Two of these parts join the side arms of a plough's push frame, one near the pivot and one near the blade; a single part must serve both places. The arms are 40 mm square, welded, with inner faces 188 mm apart. Measured from mid-width, the front one takes two vertical M10 bolts at 43 mm either side, each through a 17.8 mm sleeve. The rear one carries two upright 5 mm cheeks at 15.5 mm either side. A rod pulls on them 135 mm above the part's centreline, with up to 5.8 kN. Snow, salt and water get everywhere. The need is 400 a year.

The rear place sets the section. The rod twists the part with 5,800 × 0.135 = 783 N·m, half of it to each arm. A closed tube suits twist: 40 × 40 × 3 mm sees 391,000 / (2 × 37² × 3) = 48 MPa of shear in its plain length. S235 has room for the local rise at the holes.

The 40 mm size also lies flush with the arms, so the frame welds up flat on a table. Square saw cuts at 188 mm fit between them.

Two 18 mm holes go through both walls at 43 mm either side of the middle. In front they take the bolt sleeves. At the rear they stay open and drain the tube. One drilled length thus serves both places, and there is only one part to stock.

The model, in CadQuery:

```python
"""Frame tube. Between the push arms; the holes of the rear one drain it"""

import cadquery as cq

TUBE = 40
TUBE_R = 5
TUBE_WALL = 3
MOUNT_BOLTS = [(114, 176), (43, 225)]
SLEEVE_D = 18
ARM_X = MOUNT_BOLTS[0][0]


def rounded_bar(length, wide, high, radius):
    return cq.Workplane("XY").box(length, wide, high).edges("|X").fillet(radius)


def hollow_section(length, wide, high, wall):
    outer = rounded_bar(length, wide, high, TUBE_R)
    inner = rounded_bar(length, wide - 2 * wall, high - 2 * wall, TUBE_R - wall)
    return outer.cut(inner)


tube = (
    hollow_section(2 * ARM_X - TUBE, TUBE, TUBE, TUBE_WALL)
    .faces(">Z")
    .workplane(origin=(0, 0, 0))
    .rarray(2 * MOUNT_BOLTS[1][0], 1, 2, 1)
    .hole(SLEEVE_D)
)

result = tube
```
